This axle drives one overhung wheel of a small robot. Two are needed each year.

Distances are from the inboard face of the gearbox's inner plate:
- inner plate, 0 to 3 mm, and outer plate, 15 to 21 mm; both acetal, each with a reamed 3 mm hole as the bearing
- nylon gear, 3 mm bore, from 9.8 to 14.8 mm, put on from the outer end
- wheel hub, 3.2 mm bore, from 21.2 to 38 mm, held by an M3 set screw at 25 mm
- middle of the tyre, 37 mm

The gear brings up to 84 mN m. When someone leans on the robot, the tyre can push up with 100 N. The axle turns at about 620 rpm, indoors, and must still run true afterwards.

The leaning hand decides the material. From the tyre's middle to the middle of the outer plate is 19 mm, so 100 N gives 1,900 N mm. In a 2.95 mm journal that is 754 MPa. A common stainless bar would stay bent. Quenched and tempered 42CrMo4 this thin is specified to 900 MPa, and can be turned as it is bought.

The journals leave 0.05 mm of play in the 3 mm holes. Between inner plate and gear the shaft is 3.8 mm: one shoulder stops the gear, the other limits end movement. The gear's seat is knurled at 3.08 mm, to grip nylon that swells.

A milled flat, 4 mm long and 0.4 mm deep, gives the set screw a face to drive on and keeps its burr out of the hub's bore. The load there is nearer the tyre, so the stress is about 690 MPa, below that in the plate. The axle ends at 34 mm, well inside the hub.

The model, in CadQuery:

```python
"""Axle; z runs outward from its inner end, 0.5 mm outboard of the inner plate's inboard face.

INNER_Y, SET_Y, WEB_OUT and the places worked out from them are measured from the robot's centreline, 23 mm inboard of that face.
"""

import cadquery as cq

WEB_OUT = 57
SET_Y = 48
FLAT_DEPTH = 0.4
FLAT_W = 4
SPUR_W = 3
SPUR_HUB_L = 2
SPUR_BORE = 3
SPUR_L = SPUR_W + SPUR_HUB_L
SPUR_GRIP = 0.08  # the seat's excess over the gear's bore, which widens as the nylon swells in room air
INNER_Y = 23
INNER_T = 3
GEAR_ROOM = 12
ROOM_IN = INNER_Y + INNER_T
ROOM_OUT = ROOM_IN + GEAR_ROOM
AXLE_HOLE = 3
PLAY = 0.05
FLOAT = 0.2
LEAD_IN = 0.3
SHAFT_START = INNER_Y + 0.5
AXLE_SPUR_Y = ROOM_OUT - FLOAT - SPUR_L
JOURNAL_D = AXLE_HOLE - PLAY
AXLE_STEPS = [(JOURNAL_D, ROOM_IN + FLOAT), (3.8, AXLE_SPUR_Y), (SPUR_BORE + SPUR_GRIP, ROOM_OUT - FLOAT), (JOURNAL_D, WEB_OUT)]


def stepped_shaft(steps):
    shaft = cq.Workplane("XY")
    start = SHAFT_START
    for d, end in steps:
        shaft = shaft.union(
            cq.Workplane("XY", origin=(0, 0, start - SHAFT_START)).circle(d / 2).extrude(end - start)
        )
        start = end
    return shaft.faces("<Z or >Z").edges().chamfer(LEAD_IN)


flat = cq.Workplane("XY", origin=(JOURNAL_D / 2, 0, SET_Y - SHAFT_START)).box(2 * FLAT_DEPTH, JOURNAL_D, FLAT_W)
axle = stepped_shaft(AXLE_STEPS).cut(flat)

result = axle
```
